- Two of these hold one axle between them, low under the stage of a table automaton, where a round belt turns upward.
- Axle: a 4 mm clevis pin, 28 mm long, level, 30 mm above the wooden base. It slides in from the side, after the pulleys are in place.
- Between the pair: two pulleys, each 9 mm wide and 19 across, with a 0.8 mm washer and running play, 19.6 mm in all.
- Each sits on the 20 mm spruce base and takes one 3 x 16 round-head wood screw, 17 mm outward from the face beside the pulley.
- Belt pull: about 10 N on each pulley, up and backward.
- Dry indoor use.
- Volume: 24 a year.

At 24 a year, a laser-cut and folded angle needs no tooling, and the same piece turned round serves the other side. A single U would save a screw, but two separate angles can be set to the pulleys.

The sheet is 2 mm S235. 10 N upward acts about 16 mm from the screw: 160 N mm on a 20 × 2 mm section is 12 MPa. The thickness is for stiffness and for a decent bearing edge at the axle.

The upright is 20 mm wide and rounded about the axle, so it ends 40 mm above the base. The foot points away from the pulleys and is 27 mm long over all, which leaves the screw head clear of the bend and open to a driver from above. Its corners are rounded to 8 mm.

The screw hole is cut in the flat. The 4.2 mm axle hole is drilled after folding, so bending errors do not shift its height. The piece is tumbled and blackened.

The model, in CadQuery:

```python
"""Pulley bracket."""

import cadquery as cq

BATTEN_T = 10
BASE_T = 20
FLOOR = BATTEN_T + BASE_T
IDLER_Z = FLOOR + 30
IDLER_AXLE = 4
BRACKET_T = 2
BRACKET_W = 20
BRACKET_FOOT = 27
BRACKET_SCREW = 17

# foot, bend and wall, folded from one strip
bracket = (
    cq.Workplane("XZ")
    .moveTo(BRACKET_FOOT, 0)
    .lineTo(2 * BRACKET_T, 0)
    .tangentArcPoint((0, 2 * BRACKET_T), relative=False)
    .lineTo(0, IDLER_Z - FLOOR)
    .lineTo(BRACKET_T, IDLER_Z - FLOOR)
    .lineTo(BRACKET_T, 2 * BRACKET_T)
    .tangentArcPoint((2 * BRACKET_T, BRACKET_T), relative=False)
    .lineTo(BRACKET_FOOT, BRACKET_T)
    .close()
    .extrude(BRACKET_W / 2, both=True)
    .edges("|Z and >X")
    .fillet(8)
)

# round top of the wall
upright = cq.Workplane("YZ", origin=(0, 0, IDLER_Z - FLOOR))
bracket = bracket.union(
    upright.moveTo(-BRACKET_W / 2, 0)
    .threePointArc((0, BRACKET_W / 2), (BRACKET_W / 2, 0))
    .close()
    .extrude(BRACKET_T)
)

# holes for the screw and the idler's axle
screw_hole = cq.Workplane("XY").center(BRACKET_SCREW, 0).circle(3.4 / 2).extrude(BRACKET_T)
axle_hole = (
    cq.Workplane("YZ", origin=(0, 0, IDLER_Z - FLOOR))
    .circle((IDLER_AXLE + 0.2) / 2)
    .extrude(BRACKET_T)
)

result = bracket.cut(screw_hole).cut(axle_hole)
```
